An air shower has 18 ball nozzles that users aim by hand, and this is the visible seat of each: 4,500 a year. Depths count from the cabin's wall face, on the nozzle's axis. The wall is 1 mm sheet with a 144 mm hole, which must be covered and should centre the part. The ball is 80 in diameter with its centre at depth 36, and a rubber liner presses it forward. Its spout is 34 in diameter, reaches 42 from the ball's centre, and must be able to tilt 30° any way and then stop. Three M4 threaded posts come from behind, on a 97 mm circle, and end at depth 22. Turning the ball takes about 0.7 N m. The part is wiped with 70% isopropanol and touched by hands.

At 4,500 a year a press tool pays, and a dished round part suits drawing. I use 0.8 mm 304, drawn from a round blank, trimmed, pierced and polished.

The rim is 165 across, raised 2 mm so that only its edge lies on the wall. The dish behind it measures 143 at the wall face and so centres itself in the 144 hole. Its floor lies at depth 22, on the ends of the posts, with three 4.5 holes.

In the middle a cone rises toward the cabin and touches the ball 62° from the axis, on a circle about 71 across. It is drawn closed, then faced off at depth 13.5. That leaves a true edge and an opening of about 67, and the root of the spout meets that edge at 30°.

CAD program (FreeCAD, mm):

```python
"""Nozzle socket. Raised rim, dish, and a conical lip that seats the ball."""

import math

import FreeCAD as App
import Part
from FreeCAD import Vector

FLANGE_D, DISH_D, DISH_FLOOR_D, DISH_DEPTH = 165, 146, 110, 22
BALL_D = 80
BALL_DEPTH = 36
NOZZLE_T = 0.8
SEAT_ANGLE = 62
RIM_H, RIM_SKIRT, SEAT_CONE, LIP_DEPTH, DRAW_R, LIP_R = 2, 4, 6, 13.5, 3, 2
NOZZLE_PCD = 97
CLEAR = {3: 3.4, 4: 4.5, 5: 5.5, 6: 6.6, 8: 9, 10: 12}


def circle_of(count, diameter, start=0):
    angles = [math.radians(start + k * 360 / count) for k in range(count)]
    return [(diameter / 2 * math.cos(a), diameter / 2 * math.sin(a)) for a in angles]


NOZZLE_SCREWS = circle_of(3, NOZZLE_PCD, 90)


def outline(points, radii):
    """A closed face through the points, each corner rounded to its radius (0 keeps it sharp)."""
    edges, starts, ends, arcs = [], [], [], []
    for k, (point, radius) in enumerate(zip(points, radii)):
        if not radius:
            starts.append(point)
            ends.append(point)
            arcs.append(None)
            continue
        a = (points[k - 1] - point).normalize()
        b = (points[(k + 1) % len(points)] - point).normalize()
        half = a.getAngle(b) / 2
        start = point + a * (radius / math.tan(half))
        end = point + b * (radius / math.tan(half))
        middle = point + (a + b).normalize() * (radius / math.sin(half) - radius)
        starts.append(start)
        ends.append(end)
        arcs.append(Part.Arc(start, middle, end).toShape())
    for k, arc in enumerate(arcs):
        if arc:
            edges.append(arc)
        edges.append(Part.LineSegment(ends[k], starts[(k + 1) % len(points)]).toShape())
    return Part.Face(Part.Wire(edges))


def folded(near, t, radii):
    """Section of a folded sheet in the XZ plane: one face runs through the points, the metal lies to its left. Radii are the inside ones."""
    sides = [Vector(0, -1, 0).cross(b - a).normalize() for a, b in zip(near, near[1:])]
    pairs = list(zip([sides[0], *sides], [*sides, sides[-1]]))
    far = [p + (a + b) * (t / (1 + a.dot(b))) for p, (a, b) in zip(near, pairs)]
    near_radii, far_radii = [0], [0]
    for (a, b), r in zip(pairs[1:-1], radii):
        left_turn = a.cross(b).y < 0
        near_radii.append(r + t if left_turn else r)
        far_radii.append(r if left_turn else r + t)
    near_radii.append(0)
    far_radii.append(0)
    return outline(near + far[::-1], near_radii + far_radii[::-1])


def socket_line():
    """Corners of the socket's back from its rim to the top of its cone, and the radii of its bends."""
    angle = math.radians(SEAT_ANGLE)
    normal = Vector(math.sin(angle), 0, -math.cos(angle))
    up = Vector(-math.cos(angle), 0, -math.sin(angle))
    seat = Vector(0, 0, BALL_DEPTH) + normal * (BALL_D / 2)
    root = seat + up * ((DISH_DEPTH - seat.z) / up.z)
    rim = [
        Vector(FLANGE_D / 2, 0, 0),
        Vector(FLANGE_D / 2 - RIM_SKIRT, 0, -RIM_H),
        Vector(DISH_D / 2, 0, -RIM_H),
    ]
    floor = Vector(DISH_FLOOR_D / 2, 0, DISH_DEPTH)
    return [*rim, floor, root, seat + up * SEAT_CONE], [DRAW_R, DRAW_R, DRAW_R, LIP_R]


corners, radii = socket_line()
socket = folded(corners, NOZZLE_T, radii).revolve(Vector(0, 0, 0), Vector(0, 0, 1), 360)
socket = socket.common(Part.makeCylinder(FLANGE_D / 2, 2 * BALL_DEPTH, Vector(0, 0, -BALL_DEPTH)))
socket = socket.cut(Part.makeCylinder(BALL_D / 2, LIP_DEPTH))
for x, y in NOZZLE_SCREWS:
    socket = socket.cut(Part.makeCylinder(CLEAR[4] / 2, 4, Vector(x, y, DISH_DEPTH - 2)))

result = socket
Part.show(result)
```
